- Passes the force of a centring spring to a post that carries a mower's outer shell.
- Datum: the spring's upper end, on the post's axis.
- Post: 6 mm, stainless.
- Spring, below: 22 mm outside, 2.2 mm wire, about 30 N.
- A retaining clip on the post, 11 mm across, bears on the seat 1.5 mm above the datum.
- When the post leans by 6.4°, and briefly by up to 10° in a hard bump, the seat must lean with it and bend the spring, without letting it slip sideways.
- A rubber bellows surrounds it, with an inside radius of 11.8 mm.
- Quantity: 80,000 a year.

The spring centres the post only if its top follows the lean, so the seat needs a flat face against the clip, which leans with the post, and a firm hold inside the coil.

The bore is 6.2 mm. It only centres the seat: over its length of 2.5 mm, the 0.2 mm of play would let the seat tilt by about 4° on the post. The spring's force keeps it flat on the clip until the bent coil tips it with more than about 30 N × 5 mm = 150 N mm. Whether the coil does so depends on its number of turns, which isn't given, so this is still to be tried with the real spring, at 6.4° and at 10°. If the seat lifts off the clip, its bore must reach further down the post: 8 mm long, it would hold the tilt to about 1.4°. A flange 22 mm across and 1.5 mm thick covers the whole wire and fills the height up to the clip. Below it, a spigot reaches 4 mm into the coil, nearly twice the wire's thickness. It is 17.2 mm across at its root, against 17.6 mm inside the spring, so the coil can't slip off.

The spigot is a ring with a wall of about 1.8 mm, and the middle is 2.5 mm thick. Walls so alike cool evenly and keep the bore round. Acetal suits the small rubbing movements against spring and post, and each seat comes from a simple two-part mould.

The model, in build123d:

```python
"""Spring seat."""

from build123d import *

POST_D = 6
POST_SPRING = (22, 2.2)


def section(points, on=Plane.XZ):
    """A face from (radius, height) corners, for a revolve about z."""
    return on.location * Face(Wire.make_polygon([(*p, 0) for p in points]))


inner = POST_SPRING[0] / 2 - POST_SPRING[1] - 0.2
with BuildPart() as seat:
    bore = POST_D / 2 + 0.1
    revolve(section([(bore, -1), (inner - 2, -1), (inner - 1.9, -4), (inner - 0.1, -4), (inner, 0), (POST_SPRING[0] / 2, 0), (POST_SPRING[0] / 2, 1.5), (bore, 1.5)]), Axis.Z)

result = seat.part
```
